Six of these feet carry a 2.4 t lapping machine and set it level on a shop floor. 360 a year.

Take the floor as zero. Each screw runs in a boss with an M20 x 2.5 thread that reaches from 50 to 80 mm at the nominal height. A 10 mm thick M20 nut locks it against the boss from below, so it fills 40 to 50 mm. Above the boss is the inside of a hollow rail, free up to 131 mm. We want at least 12 mm of adjustment each way with the boss's thread still filled and the nut still on thread.

On an uneven floor one foot may take 10 kN. The fitter turns it with an open spanner under the nut while the machine stands on it. The floor is often wet.

This is a plain M20 screw, 95 mm long, turned from bright C45 bar and zinc plated.

- **Length.** At nominal height it stands 15 mm above the boss, so the machine can rise 12 mm and still fill the boss's thread. The end stays well under the rail's roof.
- **Thread.** It starts 25 mm above the screw's lower end. The nut's lower face is at 40 mm, which leaves 15 mm for lowering.
- **Flats.** Two flats, 16 mm across, lie between 8 and 22 mm up, below the thread and clear of the nut. A hexagon head would need thicker bar and more turning.
- **Strength.** The thread's core is about 225 mm², so 10 kN gives 44 MPa. The section at the flats is larger, 281 mm².
- **Ends.** Both have a 1.5 mm chamfer, which starts the thread at the top and takes off the sharp edge below.
- **Floor.** The lower face is only 17 mm across, 227 mm², so on the bare floor 10 kN would press with 44 MPa. Common floor concrete crushes at 25 to 30 MPa, and the end could dig in as it is turned. So each screw stands on a zinc plated steel pad, 60 mm across and 10 mm thick, with a recess 21 mm wide and 3 mm deep for its end. The pads are asked of the frame's designer, six to a machine, and are laid out before it is set down. They bring the pressure down to 3.5 MPa. The pad's top lies 5 mm below the flats, clear of the spanner. The whole machine stands 7 mm higher, with the same adjustment each way from there.
- **Rust.** Bare C45 rusts on a wet floor, and the thread can seize. Paint like the frame's would bind in the thread, and the spanner would chip it off the flats. So the screw is zinc plated, 8 µm thick, and its thread is greased before it goes in. The thread is cut to 6g, which leaves 42 µm free on the pitch diameter; the plating takes up 32 µm of that.

The model, in OpenSCAD:

```openscad
// Levelling screw. Thread cut to 6g, then zinc plated 8 microns thick; greased when fitted.

$fn = 96;

FOOT_THREAD = 20;
FOOT_L = 95;
FOOT_FLATS = 16;
FLAT_Z = [8, 22];
LEAD_IN = 1.5;

// A turned rod along z with a lead-in at both ends.
module rod(d, l, lead) {
    r = d / 2;
    rotate_extrude()
        polygon([
            [0, 0],
            [r - lead, 0],
            [r, lead],
            [r, l - lead],
            [r - lead, l],
            [0, l]
        ]);
}

difference() {
    rod(FOOT_THREAD, FOOT_L, LEAD_IN);

    // Spanner flats
    for (angle = [0, 180])
        rotate([0, 0, angle])
            translate([FOOT_FLATS / 2, -FOOT_THREAD, FLAT_Z[0]])
                cube([FOOT_THREAD - FOOT_FLATS / 2, 2 * FOOT_THREAD, FLAT_Z[1] - FLAT_Z[0]]);
}
```
